The last wheel of a toy's gear train must drive its shaft through a slipping clutch, so that a cat can hold the toy's mouse without stripping teeth. Heights are from the gearbox's joint. The wheel turns freely on a 7 mm acetal shaft, under a 20 mm flange at 7 mm height; the flange has six radial pockets, 0.64 mm deep with 30° flanks, from 6.3 mm radius outward. A coil spring, 9 mm outside, pushes up at 3 mm height with 7 to 8 N. An acetal pinion of 12 teeth, module 0.8 and shift +0.3, 21.6 mm away and spanning heights 0.3 to 7.2 mm, drives it at 3.5 to 1. Another wheel's top lies at 1.7 mm, and the case is 37 mm wide inside. Torque is 0.04 N m running and up to 0.11 N m at slip. Yearly need: 200,000.

The ratio sets 42 teeth, and with a shift of −0.3 they keep the standard centre distance. The wheel is 34.7 mm across, which leaves 1.1 mm to each side wall.

At slip the tooth load is at most 0.11 / 0.0168 = 6.5 N, light work for a 4 mm face in PA6, which also pairs well with the acetal pinion and shaft.

Six ridges, 0.6 mm high and 3 mm wide at the foot, stand on the upper face between radii 6.5 and 9.5 mm. Their 30° flanks match the pockets, and let the wheel ride down and click over instead of locking.

The underside is hollowed to a 2 mm web, which avoids a thick section. An 11.5 mm hub stays at full depth, as a seat for the spring and for a longer bearing. The bore has 0.2 mm of play, so the wheel can slide down as the ridges climb.

The part in CadQuery (millimetres):

```python
"""Output wheel."""

import math
import cadquery as cq

WALL = 2
SHIFT, BACKLASH, PRESSURE = 0.3, 0.12, math.radians(20)
OUTPUT_MODULE = 0.8  # the last stage is coarse, so that it stays in mesh when the drive shaft is pushed through its play
OUTPUT_TEETH = 42
OUTPUT_BOTTOM = 3
OUTPUT_TOP = 7
SHAFT_D = 7
DETENTS = 6
DETENT_BAND = (6.5, 9.5)
DETENT_H = 0.6
DETENT_W = 3
DETENT_FLANK = 30
RUN = 0.2  # play of moulded bearings
LEAD_IN = 0.4


def polar(r, angle):
    return r * math.cos(math.radians(angle)), r * math.sin(math.radians(angle))


def involute(angle):
    return math.tan(angle) - angle


def half_tooth(teeth, shift, r, module):
    """Half the angle that a tooth takes up at a radius, in radians, before backlash."""
    base = module * teeth / 2 * math.cos(PRESSURE)
    return (math.pi / 2 + 2 * shift * math.tan(PRESSURE)) / teeth + involute(PRESSURE) - involute(math.acos(min(base / r, 1)))


def gear(teeth, shift, module, z0, z1):
    """An involute spur gear from z0 to z1 with a tooth on +x."""
    pitch_r = module * teeth / 2
    root, tip = pitch_r + module * (shift - 1.25), pitch_r + module * (shift + 1)
    start = pitch_r * math.cos(PRESSURE)  # the flanks run straight from here down to the root
    middle = (2 * start + tip) / 3

    def spot(k, side, r):
        return polar(r, k * 360 / teeth + side * math.degrees(half_tooth(teeth, shift, r, module) - BACKLASH / 4 / pitch_r))

    profile = cq.Workplane("XY", origin=(0, 0, z0)).moveTo(*spot(0, -1, root))
    for k in range(teeth):
        if k:
            profile = profile.lineTo(*spot(k, -1, root))
        profile = (
            profile.lineTo(*spot(k, -1, start))
            .threePointArc(spot(k, -1, middle), spot(k, -1, tip))
            .lineTo(*spot(k, 1, tip))
            .threePointArc(spot(k, 1, middle), spot(k, 1, start))
            .lineTo(*spot(k, 1, root))
        )
    return profile.close().extrude(z1 - z0)


def detent():
    """One ridge of the overload clutch; its shallow flanks keep the slipping torque from following the friction far."""
    half, (r0, r1) = DETENT_W / 2, DETENT_BAND
    crest = half - DETENT_H / math.tan(math.radians(DETENT_FLANK))
    section = [(half, 0), (crest, DETENT_H), (-crest, DETENT_H), (-half, 0)]
    return cq.Workplane("YZ", origin=(r0, 0, OUTPUT_TOP)).polyline(section).close().extrude(r1 - r0)


# The toothed disc, hollow below between rim and hub
recess = (
    cq.Workplane("XY", origin=(0, 0, OUTPUT_BOTTOM))
    .circle((OUTPUT_MODULE * OUTPUT_TEETH - 7) / 2)
    .circle((SHAFT_D + 4.5) / 2)
    .extrude(OUTPUT_TOP - WALL - OUTPUT_BOTTOM)
)
wheel = gear(OUTPUT_TEETH, -SHIFT, OUTPUT_MODULE, OUTPUT_BOTTOM, OUTPUT_TOP).cut(recess)

# The bore, with a lead-in at its upper mouth
bore = (
    cq.Workplane("XY", origin=(0, 0, OUTPUT_BOTTOM))
    .circle((SHAFT_D + RUN) / 2)
    .extrude(OUTPUT_TOP - OUTPUT_BOTTOM)
)
wheel = (
    wheel.cut(bore)
    .edges(cq.selectors.NearestToPointSelector((0, 0, OUTPUT_TOP)))
    .chamfer(LEAD_IN)
)

for i in range(DETENTS):
    wheel = wheel.union(detent().rotate((0, 0, 0), (0, 0, 1), i * 360 / DETENTS))

result = wheel
```
